This part holds the bimetal strip of a breaker's overload release. A screw leans it once, at the factory, and the setting must then stay.

In mm: x from the terminal tongue's face toward the strip, y from the floor of the case's slot, z from the screw's axis.

- Case slot: x 0.03 to 1.17, from z −3 on, up to y 4. A side pocket of the same width spans y 3.8 to 6.94, z −4.1 to −6.5.
- Tongue at x 0 and arc runner at x 1.2: both join from y 4.2 to 7.4.
- Strip: 5 wide, centred at z −1.8, back face at x 1.2; its root is y 10.2 to 13.2.
- Heater round the strip: 1.3 mm wire at 140 °C, y 17.1 to 24.8. Behind the strip it reaches x −0.4, and its lowest run there is centred at y 18.8. Don't touch it.
- Screw M2 x 6: y 29.2, shank x −7.3 to −1.3, head against the case.

It passes 4 A from strip to tongue. 2,000,000 a year.

A firm foot and a springy top are wanted in one piece. Stainless strip, 1.2 mm thick and 6 mm wide, gives the spring and draws little heat from the bimetal. The current crosses only a few millimetres of it.

The foot is pressed into the slot with 0.06 mm of interference. A tang 3.2 mm high enters the side pocket as a second grip.

Above the strip's root the carrier steps back 3 mm at 30° to the upright. It then stays 1 mm or more clear of the heater.

The screw acts 21.8 mm above the held part. The stiffness there is about 3 × 193,000 × (6 × 1.2³ / 12) / 21.8³ = 48 N/mm, so 0.2 mm of bend loads the thread with some 10 N. That load keeps the setting.

A collar drawn out by 0.8 mm gives 2 mm of M2 thread, five turns instead of three. The progressive die that bends the carrier also draws and taps the collar.

CAD program (CadQuery, mm):

```python
"""Bimetal carrier. Foot and tang are pressed into the base. The screw bends it above them and so leans the bimetal; its spring load locks the thread.
In this program the tongue's face is at x -19.7 and the floor of the case's slot at y 11.83; z is the brief's."""

from math import radians, tan
import cadquery as cq

PARTITION = 29
LOAD_FACE = -19.7
CARRIER_FOOT = 12
TANG_V = (15.6, 18.8)
TANG_W = -7.3
CARRIER_T, CARRIER_W, CARRIER_STEP, SET_V, SET_W, SET_D, COLLAR_H = 1.2, 6, 3, 41, -1, 2, 0.8
CARRIER_U = LOAD_FACE + CARRIER_T / 2
CARRIER = [(CARRIER_U, CARRIER_FOOT), (CARRIER_U, 25.5), (CARRIER_U - CARRIER_STEP, 25.5 + CARRIER_STEP / tan(radians(30))),
           (CARRIER_U - CARRIER_STEP, 43.6)]


def strip(path, thickness, width):
    """A strip with two opposite 30 degree bends along its middle line."""
    (u0, v0), (u1, v1), (u2, v2), (u3, v3) = path
    t = thickness / 2
    miter = t * tan(radians(15))
    inner = [(u1 - t, v1 - miter), (u2 + t, v2 + miter)]
    outer = [(u1 + t, v1 + miter), (u2 - t, v2 - miter)]
    body = (
        cq.Workplane("XY")
        .polyline([(u0 - t, v0), inner[0], outer[1], (u3 - t, v3),
                   (u3 + t, v3), inner[1], outer[0], (u0 + t, v0)])
        .close()
        .extrude(width / 2, both=True)
    )
    for corners, radius in ((inner, thickness), (outer, 2 * thickness)):
        for u, v in corners:
            body = body.edges(cq.selectors.NearestToPointSelector((u, v, 0))).fillet(radius)
    return body


face = CARRIER[-1][0] - CARRIER_T / 2

tang = (
    cq.Workplane("XY")
    .moveTo(LOAD_FACE, TANG_V[0])
    .rect(CARRIER_T, TANG_V[1] - TANG_V[0], centered=False)
    .extrude(TANG_W - SET_W)
)
collar = (
    cq.Workplane("YZ", origin=(face, SET_V, 0))
    .circle((SET_D + CARRIER_T) / 2)
    .extrude(-COLLAR_H)
)
thread = cq.Workplane("YZ", origin=(0, SET_V, 0)).circle(SET_D / 2).extrude(-PARTITION)  # M2

result = strip(CARRIER, CARRIER_T, CARRIER_W).union(tang).union(collar).cut(thread)
```
